This bracket holds the right end of the recorder's main guide rod and guides a spring-loaded slider that tensions cables. 300 a year.

Datum: midway between two 3.4 mm holes, at x = ±5, in the upright steel face behind it; y out from that face, z up.

- Rod: 10 mm, along x at y = 37.5, z = -7.5.
- Slider, both along x at y = 21.25: a 3 mm guide pin at z = -6, and an M3 pull screw at z = -12.
- Faces: x = -9 stops the slider and backs the rod's 17 mm buffer. x = 9 seats the 48 N spring.
- Sensor rail: top at z = -34.5, M3 hole at y = 42.5, upright side ending at y = 39.
- Keep clear below: a gear to y = 16.5, top at z = -10.5; then a drum to y = 36.5, top at z = -17.7.
- Above: a wall rib at z = 4.9 from y = 40.

An arm striking the buffer gives about 250 N along x.

The rod and the guide pin must be parallel, so I mill the bracket from one 6061 block and ream both holes together.

It is 18 mm wide, from stop face to spring seat. The side view steps round its neighbours:

- An arm 9.5 mm high passes over the gear.
- A lug starts at y = 17.2, beyond the gear, and holds the pin and the screw.
- The underside at z = -16.5 clears the drum.
- A leg at y = 39 to 46 drops behind the drum to the sensor rail.
- The top falls by 2 mm to pass under the wall rib.

The pin slides in 3.05 mm, and the pull screw passes freely through 3.4 mm. An M4 set screw from above locks the rod. Two blind M3 threads, 9 mm deep, take the mounting screws.

A blow of 250 N at 37.5 mm gives 9.4 N m at the root. Less its screw holes, that section sees about 20 MPa.

The model, in CadQuery:

```python
"""Tension bracket. It guides the slider, here called the fork, and is the seat of its spring.

The axes point as in the brief, but its datum lies here at x = 0, y = 152, z = 59.5.
"""

import cadquery as cq

PITCH = {2: 0.4, 2.5: 0.45, 3: 0.5, 4: 0.7, 6: 1}
CLEAR = {2: 2.4, 2.5: 2.9, 3: 3.4, 4: 4.5, 6: 6.6}
LEAD_IN = 0.3  # chamfer on the mouth of a seat
SIDES = (1, -1)
BEARER_Y = 152
PULLEY_R = 6.5
PULLEY_OD = 14
RING_W = 3
SPACER_L = 1.5
STACK_STEP = RING_W + SPACER_L
FIRST_PLANE = SPACER_L + RING_W / 2
ROD_D = 10
ROD_Y = 189.5
ROD_Z = 52
TRUCK_Y = (178.5, 200)
TRUCK_PIN_Z = 60.5
END_PIN_Z = TRUCK_PIN_Z - 2 * PULLEY_R
BRACKET_W = 18
BRACKET_SCREW_DX, BRACKET_SCREW_Z, BRACKET_TOP, BRACKET_BACK = 5, 59.5, 63, 198
ANGLE_Y = 189
ANGLE_Z = 23
ANGLE_T = 2
ANGLE_SCREW_Y = 194.5
FLOAT_Y = (156, 168)
PULL_Y, PULL_LUG_Y = FLOAT_Y[1] + FIRST_PLANE + STACK_STEP / 2, 169.2  # midway between the planes of the Y cables
FORK_PIN_Z = 53.5
FORK_PIN_HOLES = (2.98, 3.05)

SIDE = cq.Workplane("YZ", origin=(BRACKET_W / 2, 0, 0))


def outline(points):
    """A plate through the points, drawn in y, z; a third number rounds that corner."""
    plate = cq.Workplane("YZ").polyline([p[:2] for p in points]).close().extrude(BRACKET_W / 2, both=True)
    for y, z, radius in (p for p in points if len(p) == 3):
        plate = plate.edges("|X").edges(cq.selectors.NearestToPointSelector((0, y, z))).fillet(radius)
    return plate


def blind_taps(body, plane, spots, thread, depth):
    """Blind threads, each with its core hole two pitches deeper."""
    pitch = PITCH[thread]
    return body.copyWorkplane(plane).pushPoints(spots).cboreHole(thread - pitch, thread, depth, depth + 2 * pitch)


def bracket(face):
    """Holds one end of the X rod, and on its leg one end of the X track's rail."""
    under, low, leg, foot = END_PIN_Z + PULLEY_OD / 2 + 1, ROD_Z - 9, ANGLE_Y + ANGLE_T, ANGLE_Z + ANGLE_T
    body = outline([(BEARER_Y, under), (face, under, 3.2), (face, low), (leg, low, 3.2), (leg, foot, 1), (BRACKET_BACK, foot), (BRACKET_BACK, BRACKET_TOP, 1),
                    (TRUCK_Y[0] + 6, BRACKET_TOP, 5), (TRUCK_Y[0] - 4, BRACKET_TOP + 2, 5), (BEARER_Y, BRACKET_TOP + 2)])
    # reamed hole with a lead-in
    body = body.copyWorkplane(SIDE).pushPoints([(ROD_Y, ROD_Z)]).cskHole(ROD_D, ROD_D + 2 * LEAD_IN, 90)
    top = cq.Workplane("XY", origin=(0, 0, BRACKET_TOP))
    body = body.copyWorkplane(top).pushPoints([(0, ROD_Y)]).hole(4, BRACKET_TOP - ROD_Z)
    body = blind_taps(body, cq.Workplane("XZ", origin=(0, BEARER_Y, 0)), [(s * BRACKET_SCREW_DX, BRACKET_SCREW_Z) for s in SIDES], 3, 9)
    return blind_taps(body, cq.Workplane("YX", origin=(0, 0, foot)), [(ANGLE_SCREW_Y, 0)], 3, 7)


result = (
    bracket(PULL_LUG_Y)
    .copyWorkplane(SIDE)
    .pushPoints([(PULL_Y, END_PIN_Z)])
    .hole(CLEAR[3])
    .copyWorkplane(SIDE)
    .pushPoints([(PULL_Y, FORK_PIN_Z)])
    .hole(FORK_PIN_HOLES[1])
)
```
